- Arch over the fruit path of a hand slicer; holds the stretched blades and takes the cook's free palm, 150 N.
- Datum: midway between its soles; x along the blades, z up from the soles.
- Base: 22 mm round seats at x = ±136, M8 screws rising 13. It braces the legs against the blades' pull: soles and seats are degreased, and the screws done up to 18 Nm, before the blades are stretched.
- Blade cartridge: an end block at each seat, x = ±131, 30 long, 14 wide, from z = 20.7 to 73.2. Bolts 1/4 x 3/4 in at z = 30.95 and 62.95 must enter it by 9. Pull 3.9 kN at z = 47.
- The cartridge turns in sideways about a vertical axis, and must rest by itself while bolted.
- Fruit: 75 high, on a board at z = 13.7. The pusher's top passes at z = 90.
- Its carriage, 115 wide, crosses at 35° below z = 19.2.
- 1,500 a year.

An arch with two pockets and a palm pad suits a casting: A356, in a gravity die parted in the middle plane, with 2° of draft to both sides.

The pockets open to opposite flanks, so the cartridge swings in by turning. Each is 22.5 mm deep from the flank, which puts its floor 0.5 mm behind the block and stops the swing. A ledge at z = 20.5 carries the block while the bolts go in. Below it the leg steps back to let the carriage by.

The seats are milled 262 mm apart, within 0.06 mm, because that distance sets the blades' tension. The wall behind each is 10 mm, so a 3/4 in bolt enters the block by 9 mm.

The beam's underside is at z = 96.5, which leaves 82.8 mm over the board. The pad is 102 x 46 mm on a 10 mm rib. As a fixed beam over the 202 mm window, 150 N gives 150 x 202 / 8 = 3,790 N mm, or 21 MPa in the 30 x 6 mm section alone.

The blades pull far harder. With the soles free, their 3.9 kN would act 56 mm below the beam's middle and bend it with 3,900 x 56 = 218,000 N mm. That is over 250 MPa at the window's corners, where the rib is only 13 mm high, and past the yield of A356. So the bridge must be screwed to the base before the blades are stretched. Each leg then spans about 104 mm from sole to beam and takes at most 3,900 x 47 x 57 / 104 = 100,000 N mm, or about 55 MPa beside the pocket.

CAD program (CadQuery, mm):

```python
"""Bridge."""

from math import radians, tan
import cadquery as cq

PITCH, SLICES = 9.5, 6
DRAFT, STOCK, BLEND, EDGE_R = 2, 1.5, 2.5, 1.5  # gravity die castings: draft, machining stock, inside corners, edges
M8 = 8
FOOT_H = 33
BRIDGE_HALF, BRIDGE_W, BEAM_Z, WINDOW_Z, WINDOW_HALF = 141, 30, 102.5, 96.5, 101
LEG_Z, LEG_R, TOE_X, TOE_Z, TOE_R, FLARE_Z = 9, 7.5, 149, 15, 18, 27
END_FACE_Z, CUTTER_R = 19.5, 5
SOLE_X, SOLE_D = 136, 22
RIB_T, RIB_HALF = 10, 137
PALM_L, PALM_W, PALM_T, PALM_Z, PALM_R = 102, 46, 6, 136, 12
RECESS_X, RECESS_Z, RECESS_DEPTH = 129.5, 95, 22.5
LEDGE_X, RELIEF_X, RELIEF_DEPTH = 116, 126, 7  # a ledge carries the blade block, and steps back from the passing carriage
SEAT_X, SEAT_Z = 131, 89  # a milled seat in each leg
SOLE_THREAD = 15
PALM_FLAT = 0.25  # the pad's ridge is milled off with the stub of its feeder
BOSS_Z = 39
BED_Z = 40
BOARD_T = 12.7
BOARD_Z = FOOT_H + BED_Z
BOARD_TOP = BOARD_Z + BOARD_T
BLOCK_FOOT = 2.5
BOLT_CLEAR, BOLT_SPAN = 6.8, 32
BLOCK_H = (SLICES - 1) * PITCH + 2 * BLOCK_FOOT  # alike either way up
BLOCK_Z = BOARD_TOP + PITCH - BLOCK_FOOT
BLOCK_BOLTS = [(BLOCK_H + side * BOLT_SPAN) / 2 for side in (-1, 1)]
BRIDGE_Z = FOOT_H + BOSS_Z
BRIDGE_BOLTS = [BLOCK_Z - BRIDGE_Z + z for z in BLOCK_BOLTS]
LEDGE_Z = BLOCK_Z - BRIDGE_Z - 0.2
SLOPE = tan(radians(DRAFT))


def outline(corners):
    """A face through corners (x, y, radius)."""
    points = [corner[:2] for corner in corners]
    sketch = cq.Sketch().polygon(points + points[:1])
    for x, y, radius in corners:
        if radius:
            sketch = sketch.reset().vertices(cq.selectors.NearestToPointSelector((x, y, 0))).fillet(radius)
    return sketch.reset()


def mirrored(corners):
    return corners + [(-x, y, radius) for x, y, radius in reversed(corners)]


def drafted(corners, depth, y=0):
    """An outline drawn out of its plane, narrowing by the draft."""
    return cq.Workplane("XZ", origin=(0, y, 0)).placeSketch(outline(corners)).extrude(depth, taper=DRAFT)


def bridge_recess():
    """The pocket for a blade block in the +x leg, open to -y; the other leg's opens the other way."""
    low, high = LEDGE_Z + STOCK, RECESS_Z
    corners = [(WINDOW_HALF - 5, LEG_Z - 5, 0), (LEDGE_X, LEG_Z - 5, 0), (LEDGE_X, low, 1), (RECESS_X, low, 4),
               (RECESS_X, high, 4), (WINDOW_HALF - 5, high, 0)]
    mouth = -BRIDGE_W / 2
    relief = drafted([corners[0], (RELIEF_X, LEG_Z - 5, 0), (RELIEF_X, low + 5, 0), (WINDOW_HALF - 5, low + 5, 0)],
                     -RELIEF_DEPTH, mouth)
    return drafted(corners, -RECESS_DEPTH, mouth).faces(">Y").edges().fillet(EDGE_R).union(relief)


def bridge_seat():
    """What is milled out of that pocket: the ledge, and the seat, which runs on past it to clear the block's corner."""
    return (
        cq.Workplane("XZ", origin=(0, -BRIDGE_W / 2, 0))
        .moveTo(SEAT_X - CUTTER_R, (LEDGE_Z + SEAT_Z) / 2)
        .slot2D(SEAT_Z - LEDGE_Z + 2 * CUTTER_R, 2 * CUTTER_R, 90)
        .extrude(-RECESS_DEPTH)
        .moveTo((LEDGE_X - CUTTER_R + SEAT_X) / 2, LEDGE_Z + CUTTER_R)
        .rect(SEAT_X - LEDGE_X + CUTTER_R, 2 * CUTTER_R)
        .extrude(-RECESS_DEPTH)
    )


def bridge_body():
    """The bridge as cast, before its recesses."""
    end = BRIDGE_HALF + STOCK
    palm = (
        drafted(mirrored([(PALM_L / 2, PALM_Z - PALM_T, 0), (PALM_L / 2, PALM_Z, 0)]), PALM_W / 2)
        .faces("<Y").edges("<X or >X").fillet(PALM_R)
        .faces("<Z or >Z").edges("not >Y").fillet(2)
    )
    rib = (
        drafted(mirrored([(RIB_HALF, BEAM_Z - 1, 0), (PALM_L / 2 - 0.5, PALM_Z - 0.3, 0)]), RIB_T / 2)
        .faces("<Y").edges("<X or >X").fillet(2)
    )
    window = cq.selectors.BoxSelector((-WINDOW_HALF - 1, -BRIDGE_W, 0), (WINDOW_HALF + 1, 0, WINDOW_Z + 1))
    bridge = (
        drafted(mirrored([(WINDOW_HALF, WINDOW_Z, BLEND), (WINDOW_HALF, LEG_Z, 0), (TOE_X + 1, LEG_Z, 0), (TOE_X + 1, TOE_Z, 9),
                          (end, FLARE_Z, 20), (end, BEAM_Z, 0)]), BRIDGE_W / 2)
        .faces("<Y").edges().filter(lambda edge: abs(edge.Center().x) > BRIDGE_HALF).fillet(LEG_R)
        .faces(">Z").edges("not >Y").fillet(3)
        .faces("<Y").edges(window).fillet(EDGE_R)
    )

    # round toes
    bridge = (
        bridge.intersect(cq.Workplane("XY").slot2D(2 * TOE_X, 2 * TOE_R).extrude(PALM_Z))
        .edges(cq.selectors.BoxSelector((-TOE_X, -BRIDGE_W, 0), (TOE_X, -1, LEG_Z + 1)))
        .filter(lambda edge: abs(edge.Center().x) > WINDOW_HALF + 5)
        .fillet(3)
    )

    rib_foot = cq.selectors.BoxSelector((-1, -RIB_T / 2 - 0.1, 0), (1, -RIB_T / 2 + 0.1, PALM_Z))
    bridge = bridge.union(rib).union(palm).edges(rib_foot).fillet(BLEND).mirror("XZ", union=True)

    soles = (
        cq.Workplane("XY", origin=(0, 0, -STOCK))
        .pushPoints([(0, -SOLE_X), (0, SOLE_X)])
        .circle(SOLE_D / 2)
        .extrude(LEG_Z + 2 * STOCK)
        .rotate((0, 0, 0), (0, 0, 1), 90)
    )
    reach = SOLE_D / 2 + 0.5
    left, right = [
        cq.selectors.BoxSelector((x - reach, -reach, LEG_Z - 0.1), (x + reach, reach, LEG_Z + STOCK), boundingbox=True)
        for x in (-SOLE_X, SOLE_X)
    ]
    bridge = bridge.union(soles).edges(left + right).fillet(1.5)

    # draft on the soles
    under = (
        cq.Workplane("YZ")
        .polyline([(0, -STOCK), (-BRIDGE_W, BRIDGE_W * SLOPE - STOCK), (0, -BRIDGE_W), (BRIDGE_W, BRIDGE_W * SLOPE - STOCK)])
        .close()
        .extrude(TOE_X, both=True)
    )
    return bridge.cut(under)


bridge = bridge_body()
recess, seat = bridge_recess(), bridge_seat()
for angle in (0, 180):
    bridge = bridge.cut(recess.rotate((0, 0, 0), (0, 0, 1), angle))
    bridge = bridge.cut(seat.rotate((0, 0, 0), (0, 0, 1), angle))

# soles and palm milled flat
bridge = bridge.intersect(
    cq.Workplane("XY").box(3 * TOE_X, 2 * PALM_W, PALM_Z - PALM_FLAT, centered=(True, True, False))
)

# milled end faces
bridge = bridge.cut(
    cq.Workplane("XY", origin=(0, 0, END_FACE_Z))
    .rarray(2 * BRIDGE_HALF + BRIDGE_W, 1, 2, 1)
    .box(BRIDGE_W, 2 * BRIDGE_W, BEAM_Z, centered=(True, True, False))
    .edges("|Y")
    .fillet(CUTTER_R)
)

bolts = (
    cq.Workplane("YZ", origin=(BRIDGE_HALF, 0, 0))
    .pushPoints([(0, z) for z in BRIDGE_BOLTS])
    .circle(BOLT_CLEAR / 2)
    .extrude(RELIEF_X - BRIDGE_HALF)
)
for angle in (0, 180):
    bridge = bridge.cut(bolts.rotate((0, 0, 0), (0, 0, 1), angle))

sole_holes = (
    cq.Workplane("XY")
    .pushPoints([(-SOLE_X, 0), (SOLE_X, 0)])
    .circle(M8 / 2)
    .extrude(SOLE_THREAD)
)
bridge = bridge.cut(sole_holes)

result = bridge
```
